We need the threaded backing that holds a vertical guide rail to a slotted aluminium column. The rail takes M5 screws every 60 mm. Each backing piece serves 15 of them; a separate nut serves the rail's middle hole, 60 mm from your first, and reaches 14 mm towards you.

Measured from the column's face, the slot's mouth is 8.2 mm wide and its lips are 4.5 mm thick. Behind them the slot is 20 mm wide down to 7 mm, then narrows at 45° to 9.6 mm at its floor, 12.2 mm deep. The screws reach 11 mm below the face.

The guide pulls on the rail with at most about 100 N, besides the screws' own tightening. The rail hides the slot once it is on. Indoor use. Eight pieces a year.

Fifteen loose nuts would have to be lined up under a rail that hides them, so I make one strip with all the threads at the rail's pitch. Bright mild steel flat, 14 × 5 mm, needs only sawing, drilling and tapping, then zinc plating.

The 14 mm width bears 2.9 mm under each lip. The strip's back lies 9.5 mm below the column's face, where the tapering slot is still 15 mm wide, so it fits with 0.5 mm each side. Five millimetres of steel gives an M5 screw one diameter of thread, ample for 100 N, and the screw's tip passes right through it.

The strip is 900 mm long: 15 pitches of 60 mm, with 30 mm beyond each end hole. That leaves 16 mm to the middle nut.

CAD program (FreeCAD, mm):

```python
"""Lift nut strip. Its top is z = 0 and bears under the slot's lips, 4.5 mm below the column's face."""

import FreeCAD as App
import Part
from FreeCAD import Vector

LIFT_RAIL = dict(screw=5, strip=(14, 5))
RAIL_PITCH, STRIP_HOLES = 60, 15


def drilled(shape, d, depth, places):
    """A hole down from each place."""
    return shape.cut([Part.makeCylinder(d / 2, depth, p, Vector(0, 0, -1)) for p in places])


rail = LIFT_RAIL

length = STRIP_HOLES * RAIL_PITCH
w, h = rail["strip"]
strip = Part.makeBox(length, w, h, Vector(-length / 2, -w / 2, -h))
places = [Vector((i - (STRIP_HOLES - 1) / 2) * RAIL_PITCH, 0, 0) for i in range(STRIP_HOLES)]
strip = drilled(strip, rail["screw"], h, places)

result = strip
Part.show(result)
```
